- The shelf that a camera stands on in a drone's stabilised mount.
- Datum: the axis of the 25 mm tube beneath, at the shelf's middle; y toward the camera's back.
- Clamps on the tube have flat tops 14.5 mm above the axis and two M3 screws each, 32 mm apart across the tube.
- The camera weighs up to 1.5 kg and has a 1/4-20 tripod thread, nominally at y = 27 mm. It must slide fore and aft for balance.
- Camera bases are flat and rest on 1 mm rubber pads, so nothing may stand up under them.
- A gyro module, 35 × 26 × 12 mm, hangs below behind the tube. Its 12 mm direction must lie along the tube.
- 300 a year.

A flat top decides the thickness. The nuts for the clamp screws are sunk in pockets 7 mm wide and 3 mm deep, and 2 mm must remain beneath them, which makes 5 mm. At that thickness phenolic laminate hardly notices 1.5 kg. Routing cuts outline, slot and pockets from one side.

The clamps stand 52 mm apart, leaving room for the tripod screw's head between them. The screw passes through a slot 6.6 mm wide that lets it move from y = 22 to 36 mm, so the camera can be balanced.

At the back right the plate widens to 44 mm from the middle. The gyro module hangs there on its 35 × 12 mm side, flush with the edge, which turns its sensing direction along the tube. The front edge is notched between the clamps.

CAD program (CadQuery, mm):

```python
"""Camera plate. z = 0 is its underside, 14.5 mm above the tube's axis."""

import cadquery as cq

PRESS_NUT_HOLE = 4.2
CLAMP_PITCH = 32
CAMERA_CLAMP_SPAN = 52
CAMERA_PLATE_T = 5
CAMERA_SCREW_Y = 27
CAMERA_PLATE_CORNER = (44, 46)
NUT_POCKET = (7, 3)

x, y = CAMERA_CLAMP_SPAN / 2 + 5.5, CLAMP_PITCH / 2 + 5.5
right, back = CAMERA_PLATE_CORNER
outline = [(-x, -y), (-19, -y), (-13, -6), (13, -6), (19, -y), (x, -y), (x, 8), (right, 20), (right, back), (-x, back)]

part = (
    cq.Workplane("XY")
    .polyline(outline)
    .close()
    .extrude(CAMERA_PLATE_T)
    .edges("|Z")
    .fillet(4)
    .faces(">Z")
    .workplane(origin=(0, 0, 0))
    .rarray(CAMERA_CLAMP_SPAN, CLAMP_PITCH, 2, 2)
    .cboreHole(PRESS_NUT_HOLE, *NUT_POCKET)
    .faces(">Z")
    .workplane(origin=(0, CAMERA_SCREW_Y + 2, 0))
    .slot2D(14 + 6.6, 6.6, 90)  # for the 1/4-20 tripod screw
    .cutThruAll()
)

result = part
```
